A gearmotor lies in a cradle inside a dry, sealed plastic housing. When its track jams, it tries to turn in the cradle with 2.5 N·m. This part has to pass that torque to the housing, in both directions.

The datum is the centre of the gearbox's face. The gearbox is 37 mm in diameter. Its face has six M3 holes, 6 mm deep, on a circle of 31 mm, at 17°, 77°, 137° and so on, counted from the horizontal. A round boss on the face reaches up to 0.9 mm above the centre. Two posts with pilot holes for 3.5 mm screws stand behind the face by 7.5 mm and 24.3 mm to either side. Their tops are 19.75 mm above the centre, and a plastic clamp is screwed down over whatever lies on them. In front of the face 4 mm is free, screw heads included.

The opposite motor is a mirror image and should take the same part. 60,000 a year.

Screws through the housing into the gearbox's face would pierce its sealed wall. Instead, an angle of steel takes the torque out to the posts. Sheet 1.2 mm thick leaves room for the screw heads, and in a dry housing galvanised DX51D is enough. A progressive die stamps it with one bend.

The upright leg lies on the gearbox's face and is 36.8 mm wide. It starts 1 mm above the centre, so it clears the boss. The other leg runs back over the gearbox and spreads into two ears with 3.8 mm holes over the posts.

- At the face, two M3 screws 26.9 mm apart carry 2.5 / 0.0269 = 93 N each.
- At the posts, 48.6 mm apart, that falls to 51 N each, held between post and clamp.

Four face holes of 3.3 mm are pierced as mirrored pairs. Each side uses two, so one part serves both motors.

CAD program (CadQuery, mm):

```python
"""Motor bracket. Takes a gearbox's torque to the housing's posts. About the middle of the gearbox's face; it has the face screws' holes for either side."""

from math import cos, radians, sin
import cadquery as cq

WHEEL_R = 56.5
TRACK_T = 3.5
TRACK_RIB_H = 3
AXLE_Z = WHEEL_R + TRACK_T + TRACK_RIB_H
MODULE = 1.5
RING_TEETH = 64
DRIVE_TEETH = 20
MESH_ANGLE = 47  # degrees above the horizontal, from the output shaft to the gearbox's centre
DRIVE_REACH = MODULE * (RING_TEETH - DRIVE_TEETH) / 2
MESH_SIN = sin(radians(MESH_ANGLE))
DRIVE_Z = AXLE_Z + DRIVE_REACH * MESH_SIN
MOTOR_FACE_X = 110.5
MOTOR_OFFSET = 7
MOTOR_Z = DRIVE_Z + MOTOR_OFFSET * MESH_SIN
FACE_HOLE_R = 15.5
FACE_SCREWS = [(FACE_HOLE_R * cos(radians(MESH_ANGLE + turn)), FACE_HOLE_R * sin(radians(MESH_ANGLE + turn))) for turn in (-30, 90)]
BRACKET_Z, BRACKET_T, BRACKET_HALF, BRACKET_FOOT, BRACKET_EAR = 112, 1.2, 18.4, 1, 3.8
BRACKET_HOLE_D, FACE_CLEAR_D = 3.8, 3.3
CLAMP_X = 103
CLAMP_REACH = 24.3

t, under, x, end = BRACKET_T, BRACKET_Z - MOTOR_Z, CLAMP_X - MOTOR_FACE_X, CLAMP_REACH + BRACKET_EAR

# The bent sheet: up the gearbox's face and back over it
bend = (
    cq.Workplane("XZ")
    .moveTo(0, BRACKET_FOOT)
    .lineTo(t, BRACKET_FOOT)
    .lineTo(t, under - t)
    .radiusArc((-t, under + t), -2 * t)
    .lineTo(x, under + t)
    .lineTo(x, under)
    .lineTo(-t, under)
    .radiusArc((0, under - t), t)
    .close()
    .extrude(BRACKET_HALF, both=True)
)

# The top, with an ear at each end for the clamp screws
side = [(-t, BRACKET_HALF), (x + BRACKET_EAR, BRACKET_HALF), (x + BRACKET_EAR, end), (x - BRACKET_EAR, end)]
top = (
    cq.Workplane("XY", origin=(0, 0, under))
    .polyline([*side, *[(u, -v) for u, v in side[::-1]]])
    .close()
    .pushPoints([(x, -CLAMP_REACH), (x, CLAMP_REACH)])
    .circle(BRACKET_HOLE_D / 2)
    .extrude(t)
    .edges("|Z")
    .edges(
        cq.selectors.BoxSelector(
            (x + BRACKET_EAR - 0.1, -BRACKET_HALF - 0.1, under - 1),
            (x + BRACKET_EAR + 0.1, BRACKET_HALF + 0.1, under + t + 1),
        )
    )
    .fillet(1)
)

face_holes = (
    cq.Workplane("YZ", origin=(-1, 0, 0))
    .pushPoints([(s * y, z) for y, z in FACE_SCREWS for s in (1, -1)])
    .circle(FACE_CLEAR_D / 2)
    .extrude(4)
)

result = bend.union(top).cut(face_holes)
```
